Two pillow blocks carry a hoist shaft on a large welded frame, whose seats can come out as much as 2 mm apart in height. Something between each block and its seat must level the shaft without machining the frame. The block's foot is 241 × 70 mm with rounded ends, held by two M16 bolts at 184 mm centres, and the seat below is 310 × 88.9 mm. A stop block stands against one end of the foot, 120.5 mm from the bearing's middle, and must keep touching it. The load is 20.6 kN downward. We need 100 a year at nominal height; the hall is damp.

A seat that is too high can only be corrected by taking something away, so each of the two bearings starts on a shim. I make it 2.66 mm thick, from stocked sheet. The next sheets, 1.9 and 4.76 mm, lower or raise one end, and a 4.76 mm shim opposite a nominal one makes up 2.1 mm.

The outline is that of the foot, 241 × 70 mm with 21 mm corners, so it supports the casting everywhere and doesn't stand out past it against the stop. Two 17.5 mm holes at 184 mm centres keep it in place when a bolt is loosened.

The load adds only 20.6 kN over 16,000 mm², or 1.3 MPa. The two bolts press harder: at about 80 kN each, fully tightened in class 8.8, they bring the average to 11 MPa, and to a few times that close to them. S235 yields at 235 MPa, so it will do. Laser cutting makes all thicknesses from one outline with no tool. The shims are zinc-plated, as paint between the faces would creep and loosen the bolts.

CAD program (OpenSCAD, mm):

```openscad
// Hoist shim.

$fn = 96;

IN = 25.4;  // bar, tube and plate are stocked in inch sizes
T3 = 2.66;
UCP212 = [2.375 * IN, 69.8, 241, 70, 184, 20, 25, 138, 65.1, 25.4, 75.6];
SHIM = T3;  // changed for a thicker or thinner one to set a bearing
CLEAR_16 = 17.5;
eps = 0.01;

// A rectangular plate that lies on z = 0.
module plate(w, h, t, holes = [], d = 0, corner = 4) {
    difference() {
        linear_extrude(t)
            offset(r = corner)
                square([w - 2 * corner, h - 2 * corner], center = true);
        for (p = holes)
            translate([p[0], p[1], -eps])
                cylinder(d = d, h = t + 2 * eps);
    }
}

size = UCP212;

plate(size[3], size[2], SHIM, [for (y = [-1, 1]) [0, y * size[4] / 2]], CLEAR_16, 0.3 * size[3]);
```
